The robot's right flank, a removable outer skin. Datum: floor under the robot's middle, x forward, y left, z up.

The body frame behind it has its outer face at y = −290, with a window behind the stop button from x = −213 to 81 and z = 358 to 551. The skin's outside runs up y = −292 to z = 579, slopes in to y = −260, z = 614, and goes on level to the roof sheet's edge at y = −214.5.

Neighbours: deck top z = 330; tail from x = −278 rearward; nose from x = 295 forward. The nose also has a flap on the flank that reaches back to x = 246, from z = 354 up to 577. On the roof, from x = −262 to −116, stands a gas sensor under a screwed cover, whose outer wall reaches y = −216.

M4 threads in the frame: at x = −267 and 237, z = 343, 453 and 563; at x = −157, 146 and 260, z = 343; on top at y = −240, x = −220, −72, 68 and 214.

A 22 mm emergency stop button goes at x = −140, z = 516, and gets struck by hand. Rain and sun. Twenty a year.

The skin has three flats in a row, so one laser-cut blank with two bends makes it, without any weld. It is 2 mm 5052, powder coated for the weather.

Side, slope and top lip stay in one piece on purpose: apart from the short edges of the nose's flap, the only lengthwise seam above the deck is then the one at the roof, at y = −215, where it can be sealed from above. From x = −262 to −116 the gas sensor's cover stands on that seam, and has to come off first. The lip also stiffens the upper edge.

The front follows the nose. Beside the nose's flap the flank stops at x = 245.5, half a millimetre short. Below the flap, up to z = 352, it runs on to x = 295, and above it slope and lip reach 293.5. At the deck it keeps 1 mm clear.

Thirteen holes of 5 mm take M4 screws, nine in the side and four in the lip. The extra play lets the panel settle on a welded frame. The stop button has a 22.3 hole. The bend 63 mm above it stiffens the sheet where the button is struck.

The part in FreeCAD (millimetres):

```python
"""Right panel."""

import math
import FreeCAD as App
import Part
from FreeCAD import Vector

SHEET = 2
SEAM = 0.5
LOOSE = {4: 5, 5: 6}  # clearance holes over welded parts
PANEL_HOLE = 22.3
DECK_Z = 330
BODY_Y, ROOF_Y, ROOF_Z, CREASE_Z, ROOF_SEAM_Y, BODY_Z = 292, 260, 614, 579, 215, DECK_Z + 1
TAIL_SEAM_X = -278
BROW_X = 295
CHIN_Z = 354
NOSE_SEAM_X = 246
STOP_X = -140
STOP_Z = 516
UP = Vector(0, 0, 1)
FORE = Vector(1, 0, 0)
LEFT = Vector(0, 1, 0)
RIGHT = Vector(0, -1, 0)

SCREW_ROWS = (563, 453, 343)
SIDE_SCREWS = [Vector(x, -BODY_Y, z) for x, z in (*((x, z) for x in (-267, 237) for z in SCREW_ROWS), *((x, SCREW_ROWS[2]) for x in (-157, 146, 260)))]
EDGE_SCREWS = [Vector(x, -240, ROOF_Z) for x in (-220, -72, 68, 214)]
STOPS = [Vector(STOP_X, -BODY_Y, STOP_Z)]


def holes(seats, way, d, reach=9):
    """Holes through the walls that lie within reach of each seat."""
    return [Part.makeCylinder(d / 2, 2 * reach, seat - way * reach, way) for seat in seats]


def flat(corners, depth):
    """A flat of the sheet, from the corners of its outer face."""
    return Part.Face(Part.makePolygon(corners + corners[:1])).extrude(depth)


def bend(start, end, inward, angle):
    """A bend of inside radius SHEET, from the edge start-end of the outer face."""
    depth = inward * SHEET
    section = Part.Face(Part.makePolygon([start, end, end + depth, start + depth, start]))
    return section.revolve(start + depth * 2, FORE * -1, math.degrees(angle))


rear, front, top = TAIL_SEAM_X + SEAM, NOSE_SEAM_X - SEAM, BROW_X - 1.5

# Angles of the two bends, and how far each one sets back the flats beside it
crease_angle = math.atan2(BODY_Y - ROOF_Y, ROOF_Z - CREASE_Z)
roof_angle = math.pi / 2 - crease_angle
crease_setback = 2 * SHEET * math.tan(crease_angle / 2)
roof_setback = 2 * SHEET * math.tan(roof_angle / 2)

slope = Vector(0, math.sin(crease_angle), math.cos(crease_angle))
slope_inward = slope.cross(FORE)
side_top = CREASE_Z - crease_setback
low = Vector(0, -BODY_Y, CREASE_Z) + slope * crease_setback
high = Vector(0, -ROOF_Y, ROOF_Z) - slope * roof_setback
lip_y = -ROOF_Y + roof_setback

side = flat([Vector(x, -BODY_Y, z) for x, z in ((rear, BODY_Z), (BROW_X, BODY_Z), (BROW_X, CHIN_Z - 2), (front, CHIN_Z - 2), (front, side_top), (rear, side_top))], LEFT * SHEET)
crease = bend(Vector(rear, -BODY_Y, side_top), Vector(front, -BODY_Y, side_top), LEFT, crease_angle)
bevel = flat([low + FORE * rear, low + FORE * top, high + FORE * top, high + FORE * rear], slope_inward * SHEET)
roof_bend = bend(high + FORE * rear, high + FORE * top, slope_inward, roof_angle)
lip = flat([Vector(rear, lip_y, ROOF_Z), Vector(top, lip_y, ROOF_Z), Vector(top, -ROOF_SEAM_Y, ROOF_Z), Vector(rear, -ROOF_SEAM_Y, ROOF_Z)], UP * -SHEET)

panel = side.multiFuse([crease, bevel, roof_bend, lip]).removeSplitter()
panel = panel.cut(holes(SIDE_SCREWS, RIGHT, LOOSE[4]) + holes(EDGE_SCREWS, UP, LOOSE[4]) + holes(STOPS, RIGHT, PANEL_HOLE))

result = panel
Part.show(result)
```
